A toy's radio controller has a 31 mm aerial wire, of which the last 14 mm stand outside the case and need a cover that looks like an aerial.

- Datum: the outer face of the case, axis pointing outward.
- The case wall is 1.8 mm thick with a 6.6 mm round hole. The hole is split along its axis between two shells that close on the part.
- The wire is 0.6 mm thick, runs along the axis and must end free, without touching metal.
- It may stand out up to 40 mm.
- It must take a 10 N shove at its tip, and cannot be pulled out.
- One slide is allowed in the mould.
- 200,000 a year.

The cover must not screen the radio and has to take a shove, so it is moulded in ABS. It stands out 34 mm.

The split hole does the fastening. A 6.4 mm neck lies in the wall between a 12 mm collar outside and a 9.2 mm flange inside, and the shells close round it without glue or a screw.

The bore tapers from 4.4 to 2.6 mm, so the slide that forms it draws out easily and the wire goes in without catching. It is closed at the tip. The body lies in the mould's parting plane, which lets collar, neck and flange release sideways.

The neck is the weak section. A 10 N shove at the tip gives 10 x 35.8 = 358 N·mm there, and a 6.4 mm tube with a 4.3 mm bore carries that at about 18 MPa, less than half of what ABS stands. Two grooves ring the tip for looks.

The part in CadQuery (millimetres):

```python
"""Aerial stub."""

import math
import cadquery as cq

CASE_WALL = 1.8
AERIAL_TIP, AERIAL_D, AERIAL_TIP_D, AERIAL_COLLAR_D, AERIAL_COLLAR_L, AERIAL_NECK_D = 34, 7.6, 5.6, 12, 7, 6.6
AERIAL_FOOT = -CASE_WALL - 1.6  # its flange inside the case


def make_aerial_stub():
    """Axis z, the collar's shoulder on z = 0."""
    neck, tip = AERIAL_NECK_D / 2 - 0.1, AERIAL_TIP_D / 2
    dome = ((tip + 0.1) ** 2 + 2.8**2) / (2 * 2.8)  # radius of the rounded tip, centred on the axis
    stub = (
        cq.Workplane("XZ")
        .polyline([
            (0, AERIAL_TIP - 1.6), (1.3, AERIAL_TIP - 2.2), (2.2, AERIAL_FOOT), (neck + 1.4, AERIAL_FOOT),
            (neck + 1.4, -CASE_WALL - 0.2), (neck, -CASE_WALL - 0.2), (neck, 0), (AERIAL_COLLAR_D / 2, 0),
            (AERIAL_COLLAR_D / 2, AERIAL_COLLAR_L - 3), (AERIAL_COLLAR_D / 2 - 1, AERIAL_COLLAR_L - 0.4), (AERIAL_D / 2, AERIAL_COLLAR_L),
            (tip - 0.1, AERIAL_TIP - 9.5), (tip + 0.1, AERIAL_TIP - 8), (tip + 0.1, AERIAL_TIP - 2.8),
        ])
        .threePointArc((dome * math.sqrt(0.5), AERIAL_TIP - dome + dome * math.sqrt(0.5)), (0, AERIAL_TIP))
        .close()
        .revolve(360, (0, 0), (0, 1))
    )
    grooves = (
        cq.Workplane("XZ")
        .pushPoints([(tip + 0.25, AERIAL_TIP - 5.2), (tip + 0.25, AERIAL_TIP - 7.2)])
        .circle(0.5)
        .revolve(360, (0, 0), (0, 1))
    )
    return stub.cut(grooves)


result = make_aerial_stub()
```
